- Grip for a locking screw on a school laboratory stand, turned by finger and thumb, sometimes with wet hands.
- It is fixed for good to a standard M6 × 30 hexagon screw: head 10 mm across flats and 4 mm high.
- Measured from the underside of the head, at least 25 mm of the shank must stay free. The screw runs into a boss 13.5 mm across, which the knob may touch at the end of its travel.
- Torque up to 1 N·m, both ways.
- Wiped with water and 70% ethanol, 5 to 60 °C.
- 80,000 a year.

At 80,000 a year an ABS moulding over the screw's head is the simplest grip: the hexagon carries the torque, and nothing has to be pressed or glued. The hub wraps the head and runs 4.5 mm down the shank, so the screw cannot pull out either way, and 25.5 mm of shank stays free.

The rim is 23.5 mm across, about 26 mm over its ribs. At 1 N·m the fingers push with 1,000 / 12.9 = 78 N at the ribs. Sixteen rounded ribs run along the axis, so they grip when wet and still draw straight from the mould.

A solid knob would sink and cool slowly. I core a groove from the back between hub and rim, which leaves the rim 2 mm thick. The outside has 1.5 degrees of draft, and the face is slightly dished.

The part in FreeCAD (millimetres):

```python
"""Knob."""

import math

import FreeCAD as App
import Part
from FreeCAD import Vector

SCREW_D = 6
SCREW_L, HEX_AF, HEX_H = 30, 10, 4  # ISO 4017 M6 x 30
KNOB_D, KNOB_BACK, KNOB_FACE, KNOB_WALL, HUB_D, HUB_END = 23.5, -2.5, 7.5, 2, 13, -4.5
RIBS, RIB_D, DISH_D, DISH_DEPTH = 16, 2.4, 18, 1.2
Z = Vector(0, 0, 1)


def slope(angle):
    return math.tan(math.radians(angle))


def make_thumbscrew():
    shank = Part.makeCylinder(SCREW_D / 2, SCREW_L, Vector(0, 0, -SCREW_L))
    tip = min(shank.Edges, key=lambda e: e.CenterOfMass.z)
    shank = shank.makeChamfer(0.6, [tip])
    corner_r = HEX_AF / 2 / math.cos(math.radians(30))
    corners = [Vector(corner_r * math.cos(math.radians(60 * i)), corner_r * math.sin(math.radians(60 * i)), 0)
               for i in range(6)]
    head = Part.Face(Part.makePolygon(corners + corners[:1])).extrude(Vector(0, 0, HEX_H))
    return shank.fuse(head).removeSplitter()


r, depth = KNOB_D / 2, KNOB_FACE - KNOB_BACK
floor = KNOB_FACE - DISH_DEPTH - KNOB_WALL

points = [(0, KNOB_FACE - 0.3), (0, HUB_END), (HUB_D / 2, HUB_END), (HUB_D / 2 + 1, floor), (r - KNOB_WALL - 0.3, floor),
          (r - KNOB_WALL, KNOB_BACK), (r, KNOB_BACK), (r - depth * slope(1.5), KNOB_FACE), (DISH_D / 2 + 0.6, KNOB_FACE),
          (DISH_D / 2, KNOB_FACE - DISH_DEPTH)]
points = [Vector(x, 0, z) for x, z in points]

# Shallow dome in the dish, level at the axis
rise = DISH_DEPTH - 0.3
dome_r = ((DISH_D / 2) ** 2 + rise ** 2) / (2 * rise)
dome_mid = Vector(DISH_D / 4, 0, KNOB_FACE - 0.3 - dome_r + math.sqrt(dome_r ** 2 - (DISH_D / 4) ** 2))
dome = Part.Arc(points[-1], dome_mid, points[0]).toShape()

section = Part.Face(Part.Wire([Part.makePolygon(points), dome]))
knob = section.revolve(Vector(0, 0, 0), Z, 360)

# Round every circular edge except the two at the back of the rim
rounded = [e for e in knob.Edges
           if len(e.Vertexes) == 1 and e.Vertexes[0].X > 1 and abs(e.Vertexes[0].Z - KNOB_BACK) > 0.01]
knob = knob.makeFillet(0.6, rounded)

rib = Part.makeCone(RIB_D / 2, RIB_D / 2 - 0.2, depth - 0.8)
rib = rib.makeFillet(0.7, [max(rib.Edges, key=lambda e: e.CenterOfMass.z)])
rib = rib.translated(Vector(r - 0.1, 0, KNOB_BACK))
ribs = [rib.rotated(Vector(0, 0, 0), Z, i * 360 / RIBS) for i in range(RIBS)]

knob = knob.multiFuse(ribs).removeSplitter()
result = knob.cut(make_thumbscrew()).removeSplitter()
Part.show(result)
```
